Six of these in a row make the toothed track that a robot carriage drives along, so 900 are needed a year. Measure from the pitch plane, the underside and the middle of one 480 mm step. The pinion has module 3, 28 teeth, a left-hand helix of 19° 31' 42" and a face from 1 below the underside to 27 above it. A rib on the beam stands 26 behind the pitch plane and backs the lowest 6 mm. M8 screws come from above, 17 behind the pitch plane, at ±60 and ±180; on the same line 8 mm dowels stand at ±210 and a guard's M4 screws at ±120. The teeth take 4.2 kN either way, greased, with chips about. The pitch must carry on across the joints.

The helix gives exactly 10 mm from tooth to tooth along the track, so 48 teeth fill a 480 mm step. Each end is cut along the helix through the middle of a gap, and the piece is 0.8 mm short, so neighbours never butt and a gauge can set the pitch over the joint. C45 hardens by induction on the teeth alone. One tooth taking all 4.2 kN sees about 4,200 / (27 x 3 x 0.48) = 108 MPa at its root. The flanks stay as cut and hardened; seat and back are ground, since they place the rack. The section is 29 high, so it covers all but the lowest 1 mm of the pinion's face. The M8 heads sink 12.5 mm. Their counterbores leave only 1.5 mm at the back, but that wall lies above the rib and carries nothing. The dowel holes go right through.

The model, in build123d:

```python
"""Rack. The pitch plane is x = 0 and the teeth point to -x; the ends run along the helix through the middle of a gap."""

import math
from build123d import *

SIDES = (-1, 1)
PITCH = {4: 0.7, 5: 0.8, 6: 1, 8: 1.25, 10: 1.5, 12: 1.75, 16: 2}
TAP_DRILL = {4: 3.3, 5: 4.2, 6: 5, 8: 6.8, 10: 8.5, 12: 10.2, 16: 14, 24: 22}
CLEAR = {4: 4.5, 5: 5.5, 6: 6.6, 8: 9, 10: 11, 12: 13.5, 16: 17.5}
COUNTERBORE = {6: (11, 7), 8: (15, 9), 10: (18, 11), 16: (28, 18)}  # diameter, depth
DRILL_ANGLE = 140
DOWEL_D = 8
MODULE = 3
PRESSURE_ANGLE = 20
TOOTH_PITCH = 10
HELIX = math.degrees(math.acos(math.pi * MODULE / TOOTH_PITCH))
RACK_L, RACK_H, RACK_BACK, RACK_HOLE_X, RACK_SINK = 480, 29, 26, 17, 12.5  # back and holes from the pitch line
RACK_HOLE_PITCH = 120
RACK_HOLES = [(k - 1.5) * RACK_HOLE_PITCH for k in range(4)]
RACK_GAP = 0.8
RACK_DOWELS = (-210, 210)
RACK_GUARD_TAP = 8
RACK_TAPS = [s * RACK_HOLE_PITCH for s in SIDES]
HIGH = (Align.CENTER, Align.CENTER, Align.MAX)


def turned(outline):
    """A solid of revolution about z from (radius, z) corners."""
    with BuildPart() as p:
        with BuildSketch(Plane.XZ):
            Polygon(*outline, align=None)
        revolve(axis=Axis.Z)
    return p.part


def drilled_depth(size, depth):
    """How deep the full diameter of the tap drill goes under a blind thread."""
    return depth + 3 * PITCH[size]


def blind_hole(d, depth):
    """The room that a drill leaves, downward from z = 0."""
    point = d / 2 / math.tan(math.radians(DRILL_ANGLE / 2))
    return turned([(0, 0), (d / 2, 0), (d / 2, -depth), (0, -depth - point)])


def blind_thread(size, depth):
    """The room of a tapped blind hole, downward from z = 0."""
    with BuildPart() as p:
        add(blind_hole(TAP_DRILL[size], drilled_depth(size, depth)))
        Cylinder(size / 2, depth, align=HIGH)
    return p.part


def screw_hole(size, through, sink=None):
    """The room of a counterbored clearance hole, downward from z = 0."""
    d, deep = COUNTERBORE[size][0], sink or COUNTERBORE[size][1]
    return turned([(0, 0), (d / 2, 0), (d / 2, -deep), (CLEAR[size] / 2, -deep), (CLEAR[size] / 2, -through), (0, -through)])


slope = math.tan(math.radians(PRESSURE_ANGLE)) / math.cos(math.radians(HELIX))
lean = RACK_H / 2 * math.tan(math.radians(HELIX))
root, half, end = 1.25 * MODULE, TOOTH_PITCH / 4, (RACK_L - RACK_GAP) / 2
flanks = [(x, k * TOOTH_PITCH - RACK_L / 2 + lean + s * (half - x * slope)) for k in range(round(RACK_L / TOOTH_PITCH) + 1) for s, x in ((-1, -MODULE), (-1, root), (1, root), (1, -MODULE))]
with BuildPart() as p:
    with BuildSketch() as section:
        Polygon((root, lean - end), (RACK_BACK, lean - end), (RACK_BACK, lean + end), (root, lean + end), *flanks[-3:1:-1], align=None)
    extrude(section.sketch, amount=math.hypot(RACK_H, 2 * lean), dir=(0, -2 * lean, RACK_H))
    with Locations(*[(RACK_HOLE_X, y, RACK_H) for y in RACK_HOLES]):
        add(screw_hole(8, RACK_H, RACK_SINK), mode=Mode.SUBTRACT)
    with Locations(*[(RACK_HOLE_X, y, RACK_H) for y in RACK_TAPS]):
        add(blind_thread(4, RACK_GUARD_TAP), mode=Mode.SUBTRACT)
    with Locations(*[(RACK_HOLE_X, y, RACK_H) for y in RACK_DOWELS]):
        Hole(DOWEL_D / 2, RACK_H)

result = p.part
```
